Design the tread of an AGV drive wheel that carries 7,850 N on concrete, passes 168 N m when braking, and is turned on the spot under full load. It sits on a steel rim, on a seat 165 mm in diameter and 76 mm wide, which has five grooves, 4 mm wide and 1 mm deep, spaced 14 mm apart about the middle; the axle is 100 mm above the floor, the fork's roof is 103 mm above the axle, and its cheek comes within 40 mm of the wheel's middle. Yearly need: 500.

Heavy load on a small wheel, with scrubbing, calls for a tough and fairly hard elastomer. I use polyurethane rubber of about 93 Shore A, cast round the primed rim and cured on it in a shut mould.

The axle's height fixes the outside at 200 mm, so the tyre is 17.5 mm thick and runs 3 mm under the fork's roof. It covers the seat's full 76 mm, but the tread is only 64 mm wide before its edges are rounded. The shoulders slope out from there to full width at 90 mm radius, which backs up the edges when the wheel scrubs round, and a narrower tread also scrubs with less torque.

The bond works hardest above the patch that stands on the floor, which I reckon at 60 x 30 mm, and not all round the rim. Braking puts 168/0.0825 = 2,040 N through these 1,800 mm², or 1.1 MPa. Scrubbing under full load, at a friction of 0.7, puts up to 0.7 x 7,850/1,800 = 3 MPa on it. A sound bond of cast polyurethane to primed steel bears about 10 MPa, so it holds. The material also fills the five grooves and so is keyed sideways.

CAD program (OpenSCAD, mm):

```openscad
// Tyre. The axle lies along Z here, and z = 0 is the wheel's middle.

$fn = 360;

AXLE_Z = 100;  // half the wheel
WHEEL_HALF = 38;
TREAD_HALF = 32;
TYRE_SHOULDER = 90;
TYRE_ROUND = 3;
RIM_D = 165;
RIM_GROOVES = [for (x = [-28:14:28]) [RIM_D - 2, x - 2, x + 2]];  // they key the tyre to the rim
eps = 0.01;

// Half section of a plain ring or groove.
module band(d_in, d_out, start, end) {
    translate([d_in / 2, start])
        square([(d_out - d_in) / 2, end - start]);
}

// Half section of the tyre, rounded at the shoulders and the tread only.
module half() {
    difference() {
        offset(r = TYRE_ROUND)
            offset(delta = -TYRE_ROUND)
                polygon([
                    [0, -WHEEL_HALF],
                    [TYRE_SHOULDER, -WHEEL_HALF],
                    [AXLE_Z, -TREAD_HALF],
                    [AXLE_Z, TREAD_HALF],
                    [TYRE_SHOULDER, WHEEL_HALF],
                    [0, WHEEL_HALF]
                ]);
        band(-2 * eps, RIM_D, -WHEEL_HALF - eps, WHEEL_HALF + eps);
    }
}

rotate_extrude()
    union() {
        half();
        for (g = RIM_GROOVES)
            band(g[0], RIM_D + 2 * eps, g[1], g[2]);
    }
```
